Rear half of a toy robot's right arm, which a sliding plate swings through 65°. Datum: the pivot on the seam, arm hanging plumb; (outward, up) in mm, y to the back.
- Pivot post: 7.0 to 7.2 mm thick. The body's faces stand at y = ±5.3.
- The plate's loop, a 4.6 mm high slot from y = -5 to -2.3, drives the arm at (-4.9, 7.9) with up to 30 N.
- The body's rear face has a stop slot at radius 5.3 to 8.7, 110° long and centred straight outward; the arm swings from 26° to 91° off plumb.
- Front half, at y = 0: a 1.5 mm peg at (6.4, -22) and a boss for a 2.2 mm screw at (0, -38).
- Between the halves: a lens, 21.6 mm across, whose brim, 23.8 mm across, lies at height -51.2 to -52.4 and has a 1.5 mm key on top, 1.2 mm high and 10.9 mm outward; a 3 mm lamp with its flange at -49; two 0.8 mm leads that leave near the loop.
- Width up to 34 mm. 200,000 a year.

The drive pin belongs to this half, so the loop's force needs no joint in the arm. The pin is 4.4 mm thick, with 0.2 mm of play in the loop and a 0.5 mm chamfer for the loop to slip over. With 30 N at its tip, 3.1 mm from the step, it bends at 30 × 3.1/8.4 = 11 MPa, which moulded ABS carries easily. The thicker post behind it is cored from the back against sink.

The root is a disc of 9 mm radius that ends 5 mm from the seam and so runs 0.3 mm clear of the body. A 40° lug on it runs in the stop slot and meets an end 2.5° past the stroke.

The limb is a shell with 1.4 mm walls. The wrist's end wall and a rib behind it catch the lens brim, and a notch beside the pin lets the leads out. The screw enters through a 4.7 mm well.

The part in CadQuery (millimetres):

```python
"""Right arm rear. It is drawn as the left arm's, with x outward, and mirrored at the end: in the result outward is -x."""

import math
import cadquery as cq

WALL = 1.5
DRAFT = 0.6
FAR = 45  # a cutter's reach, beyond every skin
CLEAR_D = 2.4
WELL_D = 4.7
WELL_BOSS_D = 7
ARM_ROWS = [(-54, 13.4), (-49, 15.4), (-40, 13.8), (-30, 11.2), (-18, 9.3), (-4, 8.3)]  # z, half width
ARM_FULLNESS = 0.56
LOBE_R = 11
LOBE_GAP = 5.3
LOBE_FACE = LOBE_GAP + WALL
EYE_D = 7.5
ROOT_HALF = 5
ARM_HANG = 26
ARM_SWING = 65
LUG_RADII = (5.6, 8.4)
LUG_ANGLE = 40
SEAM_PEG_D, SEAM_PEG_LENGTH, SEAM_BOSS_D = 1.5, 2.5, 3.4
ARM_ROOT_R, ARM_SCREW, ARM_PIN_D, LEAD_ASIDE = 9, (0, -38), 4.4, 4.2
CUFF_LINE = ((0, -29.5), -8)
CUFF_STEP = 0.7
WRIST = ARM_ROWS[0][0]
LENS_R = 10.8
LAMP_Z = -49
LENS_KEY_R, ARM_PEG = 10.9, (6.4, -22)
THROW = 5
LOOP_FRONT = -5
LOOP_BACK = -2.3
PIN_LEAD_IN = 0.5


def polar(r, angle, about=(0, 0)):
    return about[0] + r * math.cos(math.radians(angle)), about[1] + r * math.sin(math.radians(angle))


ARM_LEVER = THROW / math.sin(math.radians(ARM_SWING / 2))
ARM_LEVER_ANGLE = 180 - ARM_SWING / 2 - ARM_HANG


def eased(rows, count=200):
    """Rows at even steps, on curves that pass through the given ones and never overshoot them."""
    steps = [math.dist(a, b) for a, b in zip(rows, rows[1:])]
    rates = [[(v - u) / h for u, v in zip(a, b)] for a, b, h in zip(rows, rows[1:], steps)]
    slopes = [rates[0], *([2 * p * q / (p + q) if p * q > 0 else 0 for p, q in zip(a, b)] for a, b in zip(rates, rates[1:])), rates[-1]]
    out = []
    for i in range(count):
        s, k = i * sum(steps) / (count - 1), 0
        while k < len(steps) - 1 and s > steps[k]:
            s, k = s - steps[k], k + 1
        t, h = s / steps[k], steps[k]
        out.append([(1 + 2 * t) * (1 - t) ** 2 * a + t * (1 - t) ** 2 * h * p + t * t * (3 - 2 * t) * b + t * t * (t - 1) * h * q for a, b, p, q in zip(rows[k], rows[k + 1], slopes[k], slopes[k + 1])])
    return out, sum(steps)


def half_at(fine, station, grow):
    """The half width at a station of the skin that lies grow outside the given one."""
    curve = []
    for before, here, after in zip(fine[:1] + fine, fine, fine[1:] + fine[-1:]):
        normal = math.atan2(after[1] - before[1], after[0] - before[0])
        curve.append((here[0] - grow * math.sin(normal), here[1] + grow * math.cos(normal)))
    k = min(max(sum(s <= station for s, _ in curve), 1), len(curve) - 1)
    (s0, v0), (s1, v1) = curve[k - 1], curve[k]
    return v0 + (v1 - v0) * (station - s0) / (s1 - s0)


def section(station, half, past):
    """One half of a cross-section. It starts a little past the parting and leans in from there, for draft."""
    rise = ARM_FULLNESS * (half + past)
    quarter = [(half, -past), (half - 0.03 * rise, rise - past), (ARM_FULLNESS * half, half)]
    # the limb's two flat ends are tilted, for draft
    first, last = ARM_ROWS[0][0], ARM_ROWS[-1][0]
    tilt = 0.014 * (2 * station - first - last) / (last - first)
    a, b, c, d, e, f = [cq.Vector(x, y, station - tilt * y) for x, y in quarter + [(-x, y) for x, y in reversed(quarter)]]
    curve = cq.Edge.makeSpline(
        [a, (c + d) * 0.5, f],
        tangents=[(b - a) * 3, (d - c) * 1.5, (f - e) * 3],
        parameters=[0, 1, 2],
        scale=False,
    )
    return cq.Wire.assembleEdges([curve, cq.Edge.makeLine(f, a)])


def arm(grow=0, past=1.0):
    """The solid half of the lofted limb, grow outside its rows (inside, if negative); it reaches past the parting."""
    fine, length = eased(ARM_ROWS)
    first, last, count = fine[0][0], fine[-1][0], max(round(length / 4), 12)
    sections = []
    for k in range(count):
        s = fine[round(k * (len(fine) - 1) / (count - 1))][0]
        station = s + grow * (2 * s - first - last) / (last - first)
        sections.append(section(station, half_at(fine, station, grow), past + grow / 10))
    return cq.Workplane(obj=cq.Solid.makeLoft(sections))


def post(place, d, y0, y1, draft=DRAFT):
    """A round along y: d across at y0, widening toward y1 by the draft (narrowing, if negative)."""
    base, way, length = cq.Vector(place[0], y0, place[1]), cq.Vector(0, y1 - y0, 0), abs(y1 - y0)
    if not draft:
        return cq.Workplane(obj=cq.Solid.makeCylinder(d / 2, length, base, way))
    return cq.Workplane(obj=cq.Solid.makeCone(d / 2, d / 2 + length * math.tan(math.radians(draft)), length, base, way))


def pin(place, d, y0, y1):
    return post(place, d, y0, y1, 0)


def upright(d, z0, z1, x=0):
    """A round along z."""
    return cq.Workplane("XY", origin=(x, 0, z0)).circle(d / 2).extrude(z1 - z0)


def well(place, floor):
    """A screw's way in from behind: the well for its head, and the hole through the well's floor."""
    return post(place, WELL_D, floor + WALL, FAR).union(pin(place, CLEAR_D, floor - 1, floor + WALL))


def panel(xs, zs, y0, y1, draft):
    """A rectangle in (x, z), drawn from y0 to y1; it widens on the way by the draft."""
    width, height = xs[1] - xs[0], zs[1] - zs[0]
    spread = (y1 - y0) * math.tan(math.radians(draft))
    return cq.Workplane(obj=cq.Solid.makeWedge(
        width, y1 - y0, height, -spread, -spread, width + spread, height + spread, cq.Vector(xs[0], y0, zs[0])
    ))


def above_line(place, angle, rise, height=60):
    """A band over a slanted line, through a half limb."""
    band = panel((-50, 50), (rise, rise + height), -3, 30, 1)
    return band.rotate((0, 0, 0), (0, 1, 0), -angle).translate((place[0], 0, place[1]))


def stepped(grow, place, angle):
    """A limb that is slimmer above a slanted line, like a sleeve in a gauntlet or a boot."""
    return arm(grow).cut(above_line(place, angle, grow).cut(arm(grow - CUFF_STEP)))


def arm_body(grow=0):
    """The arm's outside: the limb, flattened to a round root where it lies between the body's faces."""
    return (
        stepped(grow, *CUFF_LINE)
        .cut(post((0, 0), 2 * (LOBE_R + 0.4 - grow), ROOT_HALF + grow, 20, 2))
        .union(post((0, 0), 2 * (ARM_ROOT_R + grow), ROOT_HALF + grow, -(2 + grow / 10)))
    )


def wrist_openings():
    """Seats of the lens, its key and the 3 mm lamp."""
    brim = WRIST + WALL
    return [upright(2 * LENS_R + 0.2, WRIST - 2, brim + 0.5), upright(1.7, brim + 1, brim + 3, LENS_KEY_R),
            upright(3.1, LAMP_Z - 3, LAMP_Z + 2), upright(3.95, LAMP_Z - 1.05, LAMP_Z + 0.05)]


def along_lever(along, aside=0):
    return polar(aside, ARM_LEVER_ANGLE + 90, polar(along, ARM_LEVER_ANGLE))


def lead_notch():
    return (
        cq.Workplane("XZ")
        .center(*along_lever((5.5 + 11) / 2, LEAD_ASIDE))
        .slot2D(11 - 5.5 + 1.7, 1.7, ARM_LEVER_ANGLE)
        .extrude(-2.9)
    )


def lug():
    inner, outer = LUG_RADII
    middle = ARM_LEVER_ANGLE - 180
    start, end = middle - LUG_ANGLE / 2, middle + LUG_ANGLE / 2
    return (
        cq.Workplane("XZ", origin=(0, ROOT_HALF - 0.5, 0))
        .moveTo(*polar(inner, start))
        .lineTo(*polar(outer, start))
        .threePointArc(polar(outer, middle), polar(outer, end))
        .lineTo(*polar(inner, end))
        .threePointArc(polar(inner, middle), polar(inner, start))
        .close()
        .extrude(-(LOBE_FACE - 0.1 - ROOT_HALF + 0.5))
    )


def arm_half(bosses):
    bulkhead = WRIST + WALL + 1.5
    room = (
        arm_body(-1.4)
        .cut(post((0, 0), EYE_D + 2.4, -3, 6))
        .cut(panel((-20, 20), (bulkhead, bulkhead + 1.1), -3, 20, DRAFT))
        .cut(panel((-3, 3), (bulkhead + 0.5, LAMP_Z + 1), -3, 20, DRAFT))
    )
    for boss in bosses:
        room = room.cut(boss)

    bump = (
        cq.Workplane("XZ")
        .moveTo(0.8, -6)
        .threePointArc((2.7, -1.5), (0.8, 7.5))
        .lineTo(0, 7.5)
        .lineTo(0, -6)
        .close()
        .revolve(360, (0, 0), (0, 1))
        .rotate((0, 0, 0), (0, 0, 1), 180)
        .rotate((0, 0, 0), (0, 1, 0), -11)
        .translate((13, 0, -45))
    )

    half = arm_body()
    for angle in (-2, 60, 120, 182):
        half = half.union(bump.rotate((0, 0, 0), (0, 0, 1), angle))
    half = half.union(lug()).cut(room)
    # what lies beyond the parting
    half = half.cut(cq.Workplane("XY").box(400, 10, 400).translate((0, -5, 0)))
    for opening in wrist_openings():
        half = half.cut(opening)
    return half.cut(post((0, 0), EYE_D, 6, -3))


def make_left_arm_rear():
    """It carries the lever and the pin that the slider drives."""
    lever = along_lever(ARM_LEVER)
    drive_pin = post(lever, ARM_PIN_D, LOOP_BACK + 0.4, LOOP_FRONT, -DRAFT).faces("<Y").edges().chamfer(PIN_LEAD_IN)
    return (
        arm_half([post(ARM_SCREW, WELL_BOSS_D, 0, 20), post(ARM_PEG, SEAM_BOSS_D, 0, 12)])
        .union(post(lever, ARM_PIN_D + 1.3, ROOT_HALF, 0, 1))
        .union(post(lever, ARM_PIN_D + 1.2, LOOP_BACK + 0.4, 0, 2))
        .union(drive_pin)
        .cut(post(lever, 2.2, -0.6, ROOT_HALF + 1, 2))
        .cut(well(ARM_SCREW, 0))
        .cut(lead_notch())
        .cut(pin(ARM_PEG, SEAM_PEG_D + 0.1, 0, SEAM_PEG_LENGTH + 0.5))
    )


part = make_left_arm_rear()

result = part.mirror("YZ")
```
